Each leg of a motion platform stands on a universal joint. This is the joint's fixed fork. The datum is the centre of its seat on the pedestal.
- Seat: a machined face 98 mm across with a 40 mm recess 3 mm deep, and eight M6 threads on an 85 mm circle, the first 22.5° from the line of the ears. A 4 mm dowel, held in the fork, stands 27 mm out on that line.
- The joint's cross is centred 52 mm above the seat. Its needle cups are 27 mm across and 70 mm over their ends, and their clips bear on faces 26 mm to each side of the centre.
- A second fork on the same cross, with round ears 38 mm wide and 71 mm over their ends, tilts 35° each way.
- Load: 13 kN along the leg, push or pull, with the leg leaning up to 16° along the line of the ears.
- 240 a year.

The leaning leg is the hard case. It pushes one ear sideways with 13 x sin 16° = 3.6 kN, 24 mm above the ear's root. That is 86 N m on a thin, curved section with a modulus of about 200 mm³, or 430 MPa. S235 would bend there; tempered 42CrMo4 yields only at about 650 MPa.

The fork is turned from bar, which gives flange, neck and pilot in one axis. The throat and ears are then milled, and both cup seats are bored in line so that the cross turns freely.

The throat is 52 mm wide for the clips. It goes down to 43.5 mm below the cross's centre, while the other fork's ears dip about 36 mm at full tilt. The flange is 96 mm across and 8 mm thick. Its neck starts at 58 mm, which leaves room for the screw heads. A pilot 2.5 mm long centres it in the recess without touching bottom.

The model, in build123d:

```python
"""Foot yoke. The origin is the centre of its cross, with the ears along x; the seat lies at z = -52."""

import math
from collections import namedtuple
from build123d import *

CLEAR = {3: 3.4, 4: 4.5, 5: 5.5, 6: 6.6, 8: 9}
DRILL_POINT, REAM_STOCK = 140, 0.15
LEAD_IN = 0.5  # chamfer on bores, pilots and shaft ends
PILOT_PLAY = 0.04
DOWEL_D = 4
DOWEL_IN = 5
DOWEL_TIGHT = 0.02  # the hole that keeps a pin is reamed this much under size
Yoke = namedtuple("Yoke", "height flange_d flange_t neck_d swing_d across pilot_d pilot_l hollow_d hollow_l screw circle angles dowel mate ear_chamfer", defaults=[0])
PILOT_D = 40
YOKE_DOWEL_R = 27
DRIVER_HOLE_D = 8
FOOT_YOKE = Yoke(52, 96, 8, 58, 74.5, 71, PILOT_D, 2.5, 0, 0, 6, 85, [22.5 + 45 * k for k in range(8)], (YOKE_DOWEL_R, 0), None)
EAR_W, EAR_GAP, EAR_STEP = 38, 52, 24
NECK_TOP_D, NECK_LAND, FLARE_R = 66, 4, 10.5
CUP_D = 27


def turned(x, y, angle):
    c, s = math.cos(math.radians(angle)), math.sin(math.radians(angle))
    return x * c - y * s, x * s + y * c


def on_circle(d, angles, x=0):
    return [(x + turned(d / 2, 0, a)[0], turned(d / 2, 0, a)[1]) for a in angles]


FLIP = Rot(180, 0, 0)


class BlindHole(BasePartObject):
    """A hole of diameter d down from the workplane, on a drilled core that ends in the drill's point."""

    def __init__(self, d, depth, core=None, core_depth=None):
        core, core_depth = core or d, core_depth or depth
        tip = core_depth + core / 2 / math.tan(math.radians(DRILL_POINT / 2))
        corners = dict.fromkeys([(0, 0), (d / 2, 0), (d / 2, depth), (core / 2, depth), (core / 2, core_depth), (0, tip)])
        super().__init__(Solid.revolve(Face(Wire.make_polygon([(r, 0, -z) for r, z in corners])), 360, Axis.Z), mode=Mode.SUBTRACT)


class DowelHole(BlindHole):
    def __init__(self, d, depth, tight=0):
        super().__init__(d - tight, depth, d - REAM_STOCK, depth + 1)


def section(points):
    """Half the section of a turned piece, (radius, z); a third number chamfers that corner."""
    corners = []
    for before, here, after in zip([points[-1], *points], points, [*points[1:], points[0]]):
        at = Vector(here[0], 0, here[1])
        corners += [at + (Vector(p[0], 0, p[1]) - at).normalized() * here[2] for p in (before, after)] if len(here) == 3 else [at]
    return Face(Wire.make_polygon(corners))


def ear_rim(size):
    """What a chamfer takes off an ear whose flat lies on z = 0, with its root toward +x."""
    edge = section([(EAR_W / 2 - size - 1, 1), (EAR_W / 2 + 1, -size - 1), (EAR_W / 2 + 1, 1)])
    with BuildPart() as waste:
        revolve(Rot(0, 0, 90) * edge, Axis.Z, 180)
        for angle in (90, 270):
            extrude(Rot(0, 0, angle) * edge, EAR_STEP + 1, dir=(1, 0, 0))
    return waste.part


yoke = FOOT_YOKE

back, top = -yoke.height, yoke.flange_t - yoke.height
tip, pilot, flange = EAR_W / 2 + 1, (yoke.pilot_d - PILOT_PLAY) / 2, yoke.flange_d / 2
rim = ear_rim(yoke.ear_chamfer) if yoke.ear_chamfer else None
with BuildPart() as part:
    revolve(section([(0, back - yoke.pilot_l), (pilot, back - yoke.pilot_l, LEAD_IN), (pilot, back), (flange, back, LEAD_IN), (flange, top),
                     (yoke.neck_d / 2, top), (yoke.neck_d / 2, top + NECK_LAND), (NECK_TOP_D / 2, -EAR_STEP),
                     (yoke.swing_d / 2, -EAR_STEP), (yoke.swing_d / 2, tip), (0, tip)]), Axis.Z)
    with BuildSketch(Plane.XZ.offset(-flange * 1.2)):  # throat
        with Locations((0, top + 0.5)):
            SlotOverall(3 * EAR_GAP, EAR_GAP, rotation=90, align=(Align.MIN, Align.CENTER))
    extrude(amount=flange * 2.4, mode=Mode.SUBTRACT)
    with BuildSketch(Plane.YZ) as waste:  # round ears that flare into the neck
        with Locations((0, top + 1)):
            Rectangle(4 * flange, 3 * flange, align=(Align.CENTER, Align.MIN))
        Circle(EAR_W / 2, mode=Mode.SUBTRACT)
        Rectangle(EAR_W, yoke.height, align=(Align.CENTER, Align.MAX), mode=Mode.SUBTRACT)
        fillet(waste.vertices().group_by(Axis.Y)[0].sort_by(Axis.X)[1:3], FLARE_R)
    extrude(amount=2 * flange, both=True, mode=Mode.SUBTRACT)
    with Locations(*[Rot(0, 0, a) * Pos(yoke.across / 2, 0, 0) * Rot(0, 90, 0) for a in (0, 180)]):  # flats and cup seats
        Box(2 * EAR_STEP + 2, 2 * EAR_W, EAR_W, align=(Align.CENTER, Align.CENTER, Align.MIN), mode=Mode.SUBTRACT)
        CounterSinkHole(CUP_D / 2, CUP_D / 2 + LEAD_IN, yoke.across / 2, 90)
        if yoke.ear_chamfer:
            add(rim, mode=Mode.SUBTRACT)
    with Locations(Pos(0, 0, back) * FLIP):
        with Locations(*on_circle(yoke.circle, yoke.angles)):
            Hole((yoke.screw if yoke.mate else CLEAR[yoke.screw]) / 2, yoke.flange_t)
        with Locations((yoke.dowel[0], -yoke.dowel[1])):
            DowelHole(DOWEL_D, DOWEL_IN, DOWEL_TIGHT)
        if yoke.mate:
            with Locations(*on_circle(yoke.mate.circle, yoke.mate.angles)):
                Hole(DRIVER_HOLE_D / 2, yoke.flange_t)
            with Locations((0, 0, yoke.pilot_l)):  # only a fork with a mate is hollow; this one has none
                Hole(yoke.hollow_d / 2, yoke.hollow_l)

result = part.part
```
